The hollow upper arm of a robot is cast with two openings in its side, through which the sand comes out. They have to be closed for good looks and to keep chips out.

Datum: the midpoint between the openings, with u across the arm and v along it.
- Openings: 40 mm wide and 64 mm long with round ends, centred at v = ±65.
- Both lie in the floor of one milled recess, 66 × 246 mm, with corners of 32 mm radius.
- M4 threads in that floor: at u = 0, v = ±110, and at u = ±20, v = 0.
- The hollow is empty, so no seal is needed.
- The arm swings at up to 174°/s; the part carries only its own weight.
- Coolant splashes on it. It is hardly ever removed.
- 300 are needed a year.

Both openings share one flat recess, so one plate closes them with four screws; two separate covers would need just as many, one at each end of each, and more handling.

It is laser cut from 2 mm aluminium 5052, then tumbled and painted. With only its own weight to carry, it needs no stiffening. The outline is 64 × 244 mm with 31 mm corners, which leaves 1 mm all round in the recess for paint and for the cutter's tolerance.

The plate laps the openings by 12 mm at the sides and 25 mm at the ends. Two of the 4.5 mm holes lie beyond the openings. The other two lie on the 66 mm bridge between them, where they hold down the middle of the long plate so that it can't rattle as the arm swings.

The part in build123d (millimetres):

```python
"""Arm cover."""

import math
from typing import NamedTuple
from build123d import *

STOCK = 3  # on cast faces that are machined
PITCH = {3: 0.5, 4: 0.7, 5: 0.8, 6: 1, 8: 1.25, 10: 1.5, 12: 1.75}
CLEARANCE = {3: 3.4, 4: 4.5, 5: 5.5, 6: 6.6, 8: 9, 10: 11}
TAP_DRILL = {3: 2.5, 4: 3.3, 5: 4.2, 6: 5, 8: 6.8, 10: 8.5, 12: 10.2}
COUNTERBORE = {3: 6.5, 4: 8, 5: 9.5, 6: 11, 8: 15, 10: 18}
WASHER = {4: (4.3, 12, 1), 5: (5.3, 10, 1), 6: (6.4, 18, 1.6), 8: (8.4, 16, 1.6), 10: (10.5, 20, 2)}  # ISO 7089, and ISO 7093 for M4 and M6: bore, outside, thickness
WAYS = {"+X": ((1, 0, 0), (0, 1, 0)), "-X": ((-1, 0, 0), (0, 1, 0)), "+Y": ((0, 1, 0), (1, 0, 0)),
        "-Y": ((0, -1, 0), (1, 0, 0)), "+Z": ((0, 0, 1), (1, 0, 0)), "-Z": ((0, 0, -1), (1, 0, 0))}


def facing(way, x=0, y=0, z=0):
    """The plane through a point that looks one way."""
    return Plane((x, y, z), x_dir=WAYS[way][1], z_dir=WAYS[way][0])


def turned(profile, on=Plane.XY):
    """A solid of revolution about the plane's normal, from (diameter, height) or (diameter, height, corner radius)."""
    with BuildPart() as solid:
        with BuildSketch(Plane(on.origin, x_dir=on.x_dir, z_dir=-on.y_dir)) as outline:
            Polygon(*[(p[0] / 2, p[1]) for p in profile], align=None)
            for d, z, radius in (p for p in profile if len(p) > 2):
                fillet(outline.vertices().sort_by_distance((d / 2, z, 0))[0], radius)
        revolve(axis=Axis(on.origin, on.z_dir))
    return solid.part


class Holes(NamedTuple):
    """Plain holes down from a plane; flat at the bottom where they are counterbores or spot faces."""
    on: Plane
    spots: tuple
    d: float
    depth: float

    def cutters(self):
        hole = turned([(0, 0), (self.d, 0), (self.d, -self.depth), (0, -self.depth)])
        return [self.on.location * Pos(*spot) * hole for spot in self.spots]


class Taps(NamedTuple):
    """Tapped holes down from a plane, drilled deeper than the thread and ending in the drill's point."""
    on: Plane
    spots: tuple
    m: float
    depth: float
    drilled: float
    fine: float = 0

    @property
    def pitch(self):
        return self.fine or PITCH[self.m]

    @property
    def drill(self):
        return self.m - self.fine if self.fine else TAP_DRILL[self.m]

    def cutters(self):
        point = self.drill / 2 / math.tan(math.radians(70))
        hole = turned([(0, 0), (self.m, 0), (self.m, -self.depth), (self.drill, -self.depth), (self.drill, -self.drilled), (0, -self.drilled - point)])
        return [self.on.location * Pos(*spot) * hole for spot in self.spots]

    def threads(self, wall=math.inf):
        at = lambda spot, z: [round(v, 3) for v in self.on.from_local_coords((*spot, z))]
        return [{"male": False, "d": self.m, "pitch": self.pitch, "from": at(spot, 0), "to": at(spot, -min(self.depth, wall))} for spot in self.spots]


class Screws(NamedTuple):
    """A set of cap screws whose heads bear on a plane and that clamp a grip."""
    on: Plane
    spots: tuple
    m: int
    length: int
    grip: float

    def holes(self, over=0):
        return Holes(self.on.offset(over), self.spots, CLEARANCE[self.m], self.grip + over)

    def sunk(self, depth):
        return Holes(self.on.offset(depth), self.spots, COUNTERBORE[self.m], depth)

    def taps(self, through=0):
        depth = through + 2 * PITCH[self.m] if through else self.length - self.grip + 2 * PITCH[self.m]
        return Taps(self.on.offset(-self.grip), self.spots, self.m, depth, depth + 2 * PITCH[self.m])

    def on_washers(self):
        thick = WASHER[self.m][2]
        return self._replace(on=self.on.offset(thick), grip=self.grip + thick)

    def spot_faces(self):
        return Holes(self.on.offset(STOCK), self.spots, WASHER[self.m][1] + 1, STOCK)


ARM_COVER_ON, ARM_COVER, ARM_COVER_T = facing("+Y", 0, -146, 280), (64, 244), 2
ARM_COVER_SCREWS = Screws(ARM_COVER_ON.offset(ARM_COVER_T), ((0, 110), (0, -110), (20, 0), (-20, 0)), 4, 8, ARM_COVER_T)

with BuildPart() as cover:
    with BuildSketch():
        RectangleRounded(*ARM_COVER, ARM_COVER[0] / 2 - 1)
        with Locations(*ARM_COVER_SCREWS.spots):
            Circle(CLEARANCE[ARM_COVER_SCREWS.m] / 2, mode=Mode.SUBTRACT)
    extrude(amount=ARM_COVER_T)

result = cover.part
```
